- Adds weight to the brush head of a floor scrubber, so that the pad presses harder. Two identical pieces are stacked under the motor's bracket.
- Each must weigh at least 2.8 kg.
- Datum: the motor's axis, and the bracket's flat underside.
- Four M10 bolts pass through on a 38 mm radius, at 45° to the machine's length, and clamp the stack.
- The 19 mm motor spindle turns in the middle.
- A rotating hub, 40 mm across, begins 31 mm below the bracket.
- A valve's nut, 18 mm across flats, hangs below the bracket 117 mm from the axis.
- Wet, with detergent.
- 4,000 a year.

Weight is the only job, so the cheapest dense material will do: S235 plate, laser cut and powder coated against the wet.

The valve's nut limits the radius. Its corners reach in to 106.6 mm from the axis, and a disc of 210 mm diameter stays 1.6 mm clear of them. At 12 mm thick the disc weighs 3.15 kg after its holes: 33,480 mm² x 12 mm x 7.85 g/cm³. Two discs stack to 24 mm, which leaves 7 mm above the rotating hub.

The centre hole is 30 mm, so the spindle has 5.5 mm all round. The bolt holes are 12 mm for M10, enough for two coated discs and the bracket to line up without reaming. Both faces are plain, so either side can go up.

The part in FreeCAD (millimetres):

```python
"""Ballast."""

import FreeCAD as App
import Part
from FreeCAD import Vector

BALLAST = (210, 12)

base = Vector(0, 0, -BALLAST[1])
disc = Part.makeCylinder(BALLAST[0] / 2, BALLAST[1], base)

holes = [Part.makeCylinder(15, BALLAST[1], base)]
for i in range(4):
    hole = Part.makeCylinder(12 / 2, BALLAST[1], base + Vector(38, 0, 0))
    hole.rotate(Vector(0, 0, 0), Vector(0, 0, 1), 45 + i * 90)
    holes.append(hole)

result = disc.cut(holes)
Part.show(result)
```
